Inside the folded steel doors and the hatch of a wafer cabinet, six concealed pivots each need a part that joins the sheet to a fixed shoulder screw, 6 mm across and 5 mm long under a 10 mm head, and rests on the hinge arm that the screw stands in. From the screw's axis, the inner faces of the skin and of the edge flange lie 5.5 mm away, at right angles to each other, with a 1.5 mm radius in the bend between them; from the skin's outer face the flange is 55 mm deep on the doors, but only 15 mm on the hatch; some doors hinge on the left and some on the right. The heaviest door is estimated at 12 kg, with its centre of mass 230 mm from the axis and its two pivots 1,230 mm apart, all open by hand through 90°, and 360 parts are used a year.

Both faces to weld to are 5.5 mm from the pivot, so the part is a small flat plate that fills the door's corner: S235, laser-cut, reamed, welded in and powder-coated with the door.

In the doors, two edges, 25.5 mm long, lie against skin and flange. In the hatch, the flange backs only 13.5 mm of its edge, and the plate stands out 12 mm behind it. The corner between them has a radius of 3 mm, to clear the 1.5 mm bend. The shape is symmetrical about the corner's diagonal, so a quarter turn fits it to a door of the other hand. The corner far from the welds carries nothing and is cut off. The welds lie on the upper face only, along the outer 12 mm of each edge, because the screw's head and the hinge arm pass 0.5 mm from the sheet; in the light hatch, the weld along the skin does alone.

The bore is reamed to 6.1 mm, which lets the door turn with about 0.1 mm of play. It is plugged while the door is coated, because 0.06 to 0.08 mm of powder on its wall would take up all of that play. The plate is 4 mm thick under a 5 mm shoulder, so the tightened screw leaves 1 mm and does not clamp it.

The door pulls sideways with 118 N x 230 / 1,230 = 22 N. On 6 x 4 mm of bore that is 1 N/mm².

The part in build123d (millimetres):

```python
"""Hinge eye."""

import math
from build123d import *

WIDTH = 1000
SIDE = WIDTH / 2
SHEET = 1.5
RIGHT = (1, 0, 0)
BACK = (0, 1, 0)
UP = (0, 0, 1)
CUT = Mode.SUBTRACT


def outline(corners):
    """A face through corners (u, v) or (u, v, radius)."""
    points, spans = [Vector(*c[:2]) for c in corners], []
    for k, (corner, p) in enumerate(zip(corners, points)):
        radius = corner[2] if len(corner) > 2 else 0
        a, b = (points[k - 1] - p).normalized(), (points[(k + 1) % len(points)] - p).normalized()
        if radius:
            half = math.acos(a.dot(b)) / 2
            leg, sag = radius / math.tan(half), radius / math.sin(half) - radius
            spans.append([p + a * leg, p + (a + b).normalized() * sag, p + b * leg])
        else:
            spans.append([p])
    edges = []
    for span, following in zip(spans, spans[1:] + spans[:1]):
        if len(span) == 3:
            edges.append(Edge.make_three_point_arc(*span))
        if (following[0] - span[-1]).length > 1e-6:
            edges.append(Edge.make_line(span[-1], following[0]))
    return Face(Wire(edges))


def slab(axis, corners, start, end, mode=Mode.ADD):
    """Extrudes an outline along an axis: corners are (y, z) for "x", (x, z) for "y" and (x, y) for "z"."""
    plane, way = {"x": (Plane.YZ, RIGHT), "y": (Plane.XZ, BACK), "z": (Plane.XY, UP)}[axis]
    face = outline(corners).moved(Pos(Vector(way) * min(start, end)) * plane.location)
    extrude(face, amount=abs(end - start), dir=way, mode=mode)


def pose(at, way=UP, x=None):
    """The place whose z axis points along way."""
    return Plane(origin=at, z_dir=way, x_dir=x or (RIGHT if abs(way[0]) < 1e-9 else (-way[1], way[0], 0))).location


def rods(d, starts, way, length, mode=Mode.ADD):
    with Locations(*[pose(at, way) for at in starts]):
        Cylinder(d / 2, length, align=(Align.CENTER, Align.CENTER, Align.MIN), mode=mode)


def disc(d, z0, z1, x=0, y=0, mode=Mode.ADD):
    rods(d, [(x, y, min(z0, z1))], UP, abs(z1 - z0), mode)


def bore(d, z0, z1, x=0, y=0):
    disc(d, z0, z1, x, y, CUT)


HINGE_X = SIDE - 7
EYE_T = 4
EYE_BORE = 6.1

edge, leg = SIDE - HINGE_X - SHEET, 20
with BuildPart() as eye:
    slab("z", [(-leg, -edge), (edge, -edge, 3), (edge, leg), (-edge, leg), (-leg, edge)], 0, EYE_T)
    bore(EYE_BORE, 0, EYE_T)

result = eye.part
```
